The lever that links a toy servo to a flap is packed loose and pressed on by thumb once the servo is centred. Heights are from the tip of the servo's output, up positive (mm).

- Output: Ø4.8 with 20 rounded serrations, 0.2 deep, from -2.8 to 0, tip chamfered. The case lies directly below -2.8 and must not be touched.
- Screw: 1.7 × 4, with a flange of Ø4.2 × 0.4 and a head 0.7 high above it, into a pilot hole in the output.
- Link: 0.9 mm wire, 5.5 from the axis.
- Space above, with the screw in: 3.2.
- Torque: 0.05 N·m in both directions, so about 9 N at the wire. It must not rock on the output.
- 200,000 a year.

It must go on by thumb and then sit without rocking, so the socket copies the serration 0.02 mm tight all round, with a cone at its mouth to find the teeth. PA6 gives enough for that fit and is tough at the wire hole.

The socket is 2.4 mm deep against 2.8 mm of serration. The horn bottoms on the output's tip and stays 0.4 mm above the case. The hub is 7 mm across, which leaves about 1 mm of wall round the socket.

The arm is 4.4 mm wide and 1.2 mm thick. With 9 N at the wire, 2 mm outside the hub, it bends at about 5 MPa. A 1.0 mm hole at 5.5 mm takes the wire.

The screw's flange sinks into a recess 0.6 mm deep, so its head ends 1.7 mm above the output. The flat outer face is the mould's parting plane, and the hub tapers away from it.

The part in build123d (millimetres):

```python
"""Horn, upside down: z = 0 is the flat outer face, 1.2 mm above the output's tip, and +Z points to the case."""

from math import cos, radians, sin
from build123d import *

EDGE_R = 0.2
TURRET_DRAFT = 1
LOCATE = 0.05  # a side: the cone at the socket's mouth starts this far inside the roots of the output's serration
LEAD_IN = 0.15  # a side: the cone opens this much wider than the output's serration
SPLINE_D = 4.8
SPLINE_TEETH, SPLINE_DEPTH = 20, 0.2
HORN_HUB_D, HORN_HUB_H, HORN_SOCKET, HORN_ARM_W, HORN_ARM_T = 7, 3.6, 2.4, 4.4, 1.2
HORN_REACH, HORN_HOLE_D, HORN_BORE_D = 5.5, 1, 1.9
HORN_RECESS_D, HORN_RECESS = 4.4, 0.6  # for the screw's flange
HORN_GRIP = 0.02  # the socket is tight all round, so that the horn stays on the serration and can't rock
UP = (Align.CENTER, Align.CENTER, Align.MIN)
DOWN = (Align.CENTER, Align.CENTER, Align.MAX)


def level(z):
    return Plane.XY.offset(z)


def polar(radius, angle):
    return radius * cos(radians(angle)), radius * sin(radians(angle))


def spline_plan(play=0):
    """The output's rounded serration."""
    step, tip_r = 360 / SPLINE_TEETH, SPLINE_D / 2 + play
    flank_r, root_r = tip_r - SPLINE_DEPTH / 2, tip_r - SPLINE_DEPTH
    with BuildSketch() as plan:
        with BuildLine():
            for k in range(2 * SPLINE_TEETH):
                at = k * step / 2
                ThreePointArc(polar(flank_r, at - step / 4), polar(root_r if k % 2 else tip_r, at), polar(flank_r, at + step / 4))
        make_face()
    return plan.sketch


with BuildPart() as horn:
    with BuildSketch():
        SlotCenterPoint((HORN_REACH / 2, 0), (HORN_REACH, 0), HORN_ARM_W)
    extrude(amount=HORN_ARM_T)
    with BuildSketch():
        Circle(HORN_HUB_D / 2)
    extrude(amount=HORN_HUB_H, taper=TURRET_DRAFT)
    fillet(horn.faces().sort_by(Axis.Z)[-1].edges(), EDGE_R)
    with BuildSketch(level(HORN_HUB_H)):
        add(spline_plan(-HORN_GRIP))
    extrude(amount=-HORN_SOCKET, mode=Mode.SUBTRACT)
    with Locations((0, 0, HORN_HUB_H)):
        Cone(SPLINE_D / 2 - SPLINE_DEPTH - LOCATE, SPLINE_D / 2 + LEAD_IN, SPLINE_DEPTH + LEAD_IN, align=DOWN, mode=Mode.SUBTRACT)
    Hole(HORN_BORE_D / 2)
    Cylinder(HORN_RECESS_D / 2, HORN_RECESS, align=UP, mode=Mode.SUBTRACT)
    with Locations((HORN_REACH, 0)):
        Hole(HORN_HOLE_D / 2)

result = horn.part
```
